Inside the female end of a mains cord, each of three identical contacts grips a flat pin, 2 mm thick and 4 high, and passes 15 A to a stranded conductor of 2.08 mm² that arrives from behind. Measured back from the connector's face and up or down from the pin's axis, the pin enters by a window 2.4 mm wide at 5 mm and may reach 17, in a pocket 3.9 mm wide (4.8 for its first 1.5) that ends at 19 and spans 2.2 below to 2.3 above the axis. From 14 mm back a bed 3.7 mm wide with bottom corners of 1.8 lies 3.9 below the axis and leaves through the rear wall, 19 to 21.4, with 3.3 mm of height; each contact should release its pin at 3.5 to 16 N, and 600,000 are needed a year.

One strip has to be spring, conductor and wire joint, so it is phosphor bronze, 0.6 mm thick, stamped in a progressive die and tinned. Inner bend radii of 1.2 mm, two thicknesses, suit hard strip.

Two leaves 4.2 mm high stand 1.2 mm apart, so the pin opens each by 0.4 mm. I estimate 10 N from each, to be tested: 2 x 10 N x 0.2 to 0.6 of friction gives 4 to 12 N. The root stress is 10 x 7.5 / 0.252 = 300 MPa, and a 1 mm blend eases the corner below it. The lips open to 2.5 mm, wider than the window, so a pin can't catch their edges.

The U-shaped channel fills the bed and drops to a neck 3.3 mm high to pass the wall. A 1 mm relief frees the crimp's wings from the neck. The crimp, 4.4 mm long, squeezes the strands from 2.08 to about 1.8 mm².

The part in FreeCAD (millimetres):

```python
"""Contact. x = 0 is the front of its channel, 14.5 behind the connector's face, and x runs on backwards; z = 0 is its underside, 3.9 below the pin's axis."""

import math
import FreeCAD as App
import Part
from FreeCAD import Vector

STRIP, BEND_R = 0.6, 1.2
CHANNEL_W, CHANNEL_H, CHANNEL_L = 3.7, 6.1, 4.5
LEAF_W, LEAF_ROOT, LEAF_L, LEAF_ANGLE = 4.2, 1.3, 6.5, 6.2  # the leaves stand 1.2 apart
ROOT_R = 1  # blends each leaf into the channel
LIP_L, LIP_ANGLE = 1.4, 28  # the lips open wider than the housing's window
NECK_H, NECK_L = 3.3, 2.6
RELIEF_H, RELIEF_L = 1.6, 1  # cut down to where the crimp's wings fold, to free them from the neck
CRIMP_H, CRIMP_L, CRIMP_R = 2.15, 4.4, 0.25  # squeezes the strands to 1.8 mm2
CRIMP_X = CHANNEL_L + NECK_L + RELIEF_L


def fillet_at(shape, radius, *middles):
    """Round the edges whose middles are nearest to the given points."""
    edges = [
        min(shape.Edges, key=lambda edge: edge.CenterOfMass.distanceToPoint(middle))
        for middle in middles
    ]
    return shape.makeFillet(radius, edges)


def u_section(x, length, top, inset=0, top_r=0):
    """A length of the contact's round-bottomed outline up to top; inset by the strip, it is the room inside."""
    width = CHANNEL_W - 2 * inset
    middle = x + length / 2
    section = Part.makeBox(length, width, 2 * CHANNEL_H, Vector(x, -width / 2, inset))
    section = fillet_at(
        section,
        BEND_R + STRIP - inset,
        Vector(middle, -width / 2, inset),
        Vector(middle, width / 2, inset),
    )
    section = section.common(
        Part.makeBox(length, 2 * CHANNEL_W, 2 * top, Vector(x, -CHANNEL_W, -top))
    )
    if top_r:
        section = fillet_at(
            section,
            top_r,
            Vector(middle, -width / 2, top),
            Vector(middle, width / 2, top),
        )
    return section


def make_leaf():
    """The spring leaf on the +y side."""
    y = (CHANNEL_W - STRIP) / 2
    a, b = math.radians(LEAF_ANGLE), math.radians(LIP_ANGLE)
    throat = (-LEAF_ROOT - LEAF_L * math.cos(a), y - LEAF_L * math.sin(a))
    lip = (throat[0] - LIP_L * math.cos(b), throat[1] + LIP_L * math.sin(b))
    # points of the centre line, the tilt of the mitre there and half the bend
    bends = (
        ((0, y), 0, 0),
        ((-LEAF_ROOT, y), a / 2, a / 2),
        (throat, (a - b) / 2, (a + b) / 2),
        (lip, -b, 0),
    )
    outer, inner = (
        [
            Vector(
                px - d / math.cos(half) * math.sin(tilt),
                py + d / math.cos(half) * math.cos(tilt),
                CHANNEL_H - LEAF_W,
            )
            for (px, py), tilt, half in bends
        ]
        for d in (STRIP / 2, -STRIP / 2)
    )
    outline = Part.makePolygon(outer + inner[::-1] + outer[:1])
    leaf = Part.Face(outline).extrude(Vector(0, 0, LEAF_W))
    for corner, radius in (
        (outer[1], BEND_R + STRIP),
        (inner[1], BEND_R),
        (outer[2], BEND_R),
        (inner[2], BEND_R + STRIP),
    ):
        leaf = fillet_at(leaf, radius, corner + Vector(0, 0, LEAF_W / 2))
    return leaf


def make_contact(wing_h=None):
    """As crimped; with wing_h, as it leaves the die, its wings standing so high."""
    under = CHANNEL_H - LEAF_W
    sections = [
        u_section(x, length, height).cut(u_section(x, length, height, STRIP))
        for x, length, height in (
            (-ROOT_R, ROOT_R, under),
            (0, CHANNEL_L, CHANNEL_H),
            (CHANNEL_L, NECK_L, NECK_H),
            (CRIMP_X - RELIEF_L, RELIEF_L, RELIEF_H),
        )
    ]
    contact = sections[0].multiFuse(sections[1:])

    # under the leaves
    gap = Part.makeBox(
        LEAF_L, 2 * CHANNEL_W, LEAF_W, Vector(-LEAF_L, -CHANNEL_W, under - LEAF_W)
    )
    gap = fillet_at(gap, ROOT_R, Vector(0, 0, under))
    contact = contact.cut(gap)

    leaf = make_leaf()  # spring leaves
    other_leaf = leaf.mirror(Vector(0, 0, 0), Vector(0, 1, 0))

    # the shut crimp without its seam and bell mouth
    if wing_h:
        crimp = u_section(CRIMP_X, CRIMP_L, wing_h)
    else:
        crimp = u_section(CRIMP_X, CRIMP_L, CRIMP_H, 0, CRIMP_R)
    crimp = crimp.cut(u_section(CRIMP_X, CRIMP_L, wing_h or CRIMP_H - STRIP, STRIP))
    return contact.multiFuse([leaf, other_leaf, crimp]).removeSplitter()


result = make_contact()
Part.show(result)
```
